A vertical carriage is pulled by an HTD 5M toothed belt, 15 mm wide, and this piece has to grip the belt's toothed side without slip. A flat pad on the carriage backs the belt's smooth side. Four M4 screws go through this piece and past the belt into the carriage, at 24 mm across the belt and 20 mm along it, centred on the belt. The piece sits inside the belt's loop, where the two toothed faces are 37 mm apart, and the screw heads need part of that room. The drive pulls with 330 N in normal running and 600 N at its peak, in both directions. Dry and enclosed; 200 a year.

Friction alone would depend on how hard the screws are tightened, so the belt's own teeth carry the pull. The plate has six grooves at 5 mm pitch, and at 600 N each tooth takes 100 N. The lands between grooves are 2 mm wide, so over the belt's 15 mm they see 100 / (2 x 15) = 3.3 MPa. The land at each end of the plate is only 1 mm wide, and takes a whole tooth's load when the belt pulls toward it: 100 / (1 x 15) = 6.7 MPa, still little for the aluminium.

Grooves are 3 mm wide and 2.2 mm deep with round bottoms, to fit the HTD tooth. They run across the full width, so a cutter passes straight through. Six pitches make the plate 30 mm long. It is 36 mm wide, which leaves room for the screws outside the belt: the 4.5 mm holes clear its edges by more than 2 mm.

Aluminium 6061-T6 is strong enough and quick to groove. At 6 mm thick, 3.8 mm remains under the grooves, and plate and screw heads together take 10 of the 37 mm. The outline is laser-cut, then the grooves are milled and the holes drilled.

CAD program (OpenSCAD, mm):

```openscad
// Belt clamp. Six of the belt's teeth lie in its grooves.

$fn = 96;
eps = 0.01;

SIDES = [-1, 1];
CLEAR_M4 = 4.5;

// HTD 5M
CLAMP_TEETH = 6;
CLAMP_T = 6;
TOOTH_D = 3;
TOOTH_DEPTH = 2.2;
BELT_PITCH = 5;

CLAMP_W = 36;
CORNER_R = 2;

CLAMP_HOLES = [for (sx = SIDES, sz = SIDES) [sx * 12, sz * 10]];
CLAMP_GROOVES = [for (k = [0 : CLAMP_TEETH - 1]) BELT_PITCH * (k - (CLAMP_TEETH - 1) / 2)];

grooves = true;

module belt_plate(t) {
    rotate([90, 0, 0])
        linear_extrude(t)
            offset(r = CORNER_R) offset(delta = -CORNER_R)
                square([CLAMP_W, CLAMP_TEETH * BELT_PITCH], center = true);
}

module holes(d, points, depth) {
    rotate([90, 0, 0])
        for (p = points)
            translate([p[0], p[1], -eps])
                cylinder(d = d, h = depth + 2 * eps);
}

// Round-ended slot along x; length is from centre to centre.
module slot(width, length, depth) {
    translate([-depth / 2 - eps, 0, 0])
        rotate([90, 0, 90])
            linear_extrude(depth + 2 * eps)
                hull()
                    for (s = SIDES)
                        translate([s * length / 2, 0])
                            circle(d = width);
}

difference() {
    belt_plate(CLAMP_T);
    holes(CLEAR_M4, CLAMP_HOLES, CLAMP_T);
    if (grooves)
        for (z = CLAMP_GROOVES)
            translate([0, 0, z])
                slot(TOOTH_D, 2 * TOOTH_DEPTH - TOOTH_D, CLAMP_W);
}
```
